A training quadcopter of 540 g lands on four feet. This part makes two of them, left and right, and joins them to the body. Datum: the floor under the craft's centre, x towards this part, z up, in mm.
- Body: flat underside at z 42, M3 threads at (26, ±13), a hole 3.5 wide and 2.5 deep at (26, 0). Its arms run out at 45° with keels 4 wide in the same plane.
- Battery: 35 wide, passes beneath; its 34-wide pad reaches z 39.5. Its holder fills the space up to x 19 under the body; the holder's walls, at y ±19.5 to ±22, reach z 37.8 below this part and bear on it in hard landings.
- Skids: rails 3.6 wide and 4.8 high, edges rounded 0.7, along x at y ±73, z 4; held by grooved cross pins 1.5 x 8 at x 39.4.
- A level drop of 0.3 m brings 0.42 J to each foot, to be absorbed within 18.5 of travel.
- 600 a year, used on hard floors and grass.

Each foot has to be a spring: 0.42 J over 18.5 mm means a peak of about 45 N if the force rises evenly. A bow in PA12 gives that travel. It is powder printed on its side, so the layers run along the bow and bending does not pull them apart.

Bending falls towards the foot, so the bow thins from 6.5 mm beside the arm to 5 mm halfway and 3.2 mm at the eye, and narrows from 11 to about 5 mm. I estimate close to 50 MPa at full travel, near the nylon's limit; a drop test must settle it.

Over the battery the strut is only 2.5 mm thick, with countersunk screws. Its top stays flat out to y 31, so that the arms' keels take the landing. The eyes are 8 mm square and leave the skid 0.25 mm a side. Their pin holes are printed 1.4 mm and drilled to 1.5 mm for a tight pin. A 3 mm peg finds the body's hole.

CAD program (FreeCAD, mm):

```python
"""Landing strut."""

import math
import FreeCAD as App
import Part
from FreeCAD import Vector

DECK = 57  # deck and motor seats above the floor
ARM_DEPTH = 15
M3_CLEAR = 3.4
STRUT_SCREW_X = 26
STRUT_SCREW_Y = 13
PEG_D, PEG_H, PRINT_PLAY, LEAD_IN = 3, 2, 0.5, 0.4
BELLY = DECK - ARM_DEPTH
TRACK = 146
BOW_FLAT, BOW_R = 21, 60
BOW_T = (6.5, 5, 3.2)  # thickness at the keel, halfway and at the eye, for an even stress: the four feet take 2.2 J, a drop of 0.4 m at 540 g, before the battery's holder lands
ROOF_T, ROOF_FLAT = 2.5, 17  # the strut is thin over the battery
SADDLE = 10  # the bow's top runs on flat under the arms' keels, which take the landing
STRUT_TOP, STRUT_FOOT = (19.5, 30.5), (38.8, 43)  # x of the inner and outer edge
EYE_W, EYE_H, EYE_R, EYE_LEAD_IN = 8, 8, 1.5, 0.3
SKID_W, SKID_H, SKID_EDGE = 3.6, 4.8, 0.7
PIN_D = 1.5
DRILL_STOCK = 0.1  # the eyes' pin holes are printed this much small, and drilled to size
SKID_Z = EYE_H / 2
PIN_X = (sum(STRUT_FOOT) + (sum(STRUT_TOP) - sum(STRUT_FOOT)) * SKID_Z / BELLY) / 2
SUNK_D = 6.8  # countersink for ISO 10642 M3


def polar(r, angle):
    return Vector(0, r * math.cos(math.radians(angle)), r * math.sin(math.radians(angle)))


def rounded_bar(width, height, radius):
    """A bar along x through the eye, with rounded long edges."""
    corner = Vector(0, (TRACK - width) / 2, SKID_Z - height / 2)
    bar = Part.makeBox(STRUT_FOOT[1], width, height, corner)
    return bar.makeFillet(radius, [e for e in bar.Edges if e.BoundBox.XLength > 1])


def countersunk(radius, sink_radius, depth, position, direction):
    """A hole with a 90 degree countersink at its position."""
    hole = Part.makeCylinder(radius, depth, position, direction)
    return hole.fuse(Part.makeCone(sink_radius, radius, sink_radius - radius, position, direction))


STRUT_XY = [(a * STRUT_SCREW_X, b * STRUT_SCREW_Y) for a in (1, -1) for b in (1, -1)]

centre, keel = Vector(0, BOW_FLAT, BELLY - BOW_R), BOW_FLAT + SADDLE
first = 90 - 2 * math.degrees(math.atan(SADDLE / BOW_R))  # where the saddle runs into the bow
last = math.degrees(math.asin((EYE_H - EYE_R - centre.z) / BOW_R))  # where the bow runs into the eye
halfway = (math.degrees(math.acos(SADDLE / BOW_R)) + last) / 2
back = [centre + polar(BOW_R, angle) for angle in (first, halfway, last)]
belly = [
    Vector(0, keel, BELLY - BOW_T[0]),
    centre + polar(BOW_R - BOW_T[1], halfway),
    Vector(0, back[2].y - BOW_T[2] / math.cos(math.radians(last)), back[2].z),
]

# the bow with an eye at each end, seen from ahead
outline = Part.makePolygon([
    back[0],
    Vector(0, keel, BELLY),
    Vector(0, 0, BELLY),
    Vector(0, 0, BELLY - ROOF_T),
    Vector(0, ROOF_FLAT, BELLY - ROOF_T),
    belly[0],
])
profile = Part.Wire(outline.Edges + [
    Part.Arc(*belly).toShape(),
    Part.LineSegment(belly[2], back[2]).toShape(),
    Part.Arc(*reversed(back)).toShape(),
])
half = Part.Face(profile).extrude(Vector(STRUT_FOOT[1], 0, 0))
half = half.fuse(rounded_bar(EYE_W, EYE_H, EYE_R))
half = half.cut(rounded_bar(SKID_W + PRINT_PLAY, SKID_H + PRINT_PLAY, SKID_EDGE))
strut = half.fuse(half.mirror(Vector(0, 0, 0), Vector(0, 1, 0))).removeSplitter()

# raked and tapered, seen from the side
side = Part.makePolygon([
    Vector(STRUT_FOOT[0], -TRACK, 0),
    Vector(STRUT_FOOT[1], -TRACK, 0),
    Vector(STRUT_TOP[1], -TRACK, BELLY),
    Vector(STRUT_TOP[0], -TRACK, BELLY),
    Vector(STRUT_FOOT[0], -TRACK, 0),
])
strut = strut.common(Part.Face(side).extrude(Vector(0, 2 * TRACK, 0))).removeSplitter()
eye_edges = [
    edge
    for face in strut.Faces
    for eye in face.Wires
    if not eye.isSame(face.OuterWire)
    for edge in eye.Edges
]
strut = strut.makeChamfer(EYE_LEAD_IN, eye_edges)

peg = Part.makeCylinder(PEG_D / 2, PEG_H, Vector(STRUT_SCREW_X, 0, BELLY))
peg = peg.makeChamfer(LEAD_IN, [e for e in peg.Edges if e.CenterOfMass.z > BELLY + PEG_H - 0.01])
strut = strut.fuse(peg).removeSplitter()

for x, y in STRUT_XY:
    if x > 0:
        strut = strut.cut(countersunk(M3_CLEAR / 2, SUNK_D / 2, ROOF_T, Vector(x, y, BELLY - ROOF_T), Vector(0, 0, 1)))
for s in (1, -1):
    position = Vector(PIN_X, s * (TRACK + EYE_W) / 2, SKID_Z)
    strut = strut.cut(countersunk((PIN_D - DRILL_STOCK) / 2, PIN_D / 2 + 0.3, EYE_W + 1, position, Vector(0, -s, 0)))

result = strut.removeSplitter()
Part.show(result)
```
